Job: a ring round the mouth of a vacuum oven's chamber, on which the door's gasket sits.

All sizes are from the chamber's axis. The chamber's sheet is 310 × 285 outside, corners R38.5, 2.5 thick; the ring is flush with its front edge and joined to it vacuum-tight. The rubber gasket covers the ring's front and hooks 4 mm behind its outer edge. Its two sealing ridges run 4.5 and 11 outward from the chamber's inner face, each 5 wide, and both need support.

The chamber is slid into its cabinet from behind, so the ring passes an opening of 351 × 326, corners R59, with at least 6 to spare all round.

Under vacuum, the glass door presses on the ridges with 10 kN. Expect 220 °C and solvent vapour. 2,000 a year.

The outer ridge ends 13.5 from the chamber's inner face. I make the ring reach 15, so it measures 335 × 310 with corners of R51. That leaves 8 all round in the cabinet's opening, and 12.5 stands free of the chamber's sheet for the gasket's hooks.

If the outer ridge takes all the load, 10 kN over its 1,177 mm is 8.5 N/mm. It acts 8.5 outside the sheet: 8.5 × 8.5 × 6 / 4² = 27 MPa at a thickness of 4. With 3 it would be 48, and a thinner ring also pulls more out of flat in welding.

It is 304, like the chamber, so both grow alike and weld well. A flat ring needs nothing but a laser cut. The hole follows the chamber's outside, 310 × 285 with R38.5, and the ring is passivated after welding.

The part in CadQuery (millimetres):

```python
"""Mouth flange."""

import cadquery as cq

CHAMBER_W = 305
CHAMBER_H = 280
CHAMBER_R = 36
WALL = 2.5
MOUTH_FLANGE = 15
MOUTH_T = 4


def chamber_block(out=0):
    """The chamber's section, grown by out all round, as thick as the flange."""
    return (
        cq.Workplane("XY")
        .rect(CHAMBER_W + 2 * out, CHAMBER_H + 2 * out)
        .extrude(MOUTH_T)
        .edges("|Z")
        .fillet(CHAMBER_R + out)
    )


flange = chamber_block(MOUTH_FLANGE).cut(chamber_block(WALL))  # carries the gasket

result = flange
```
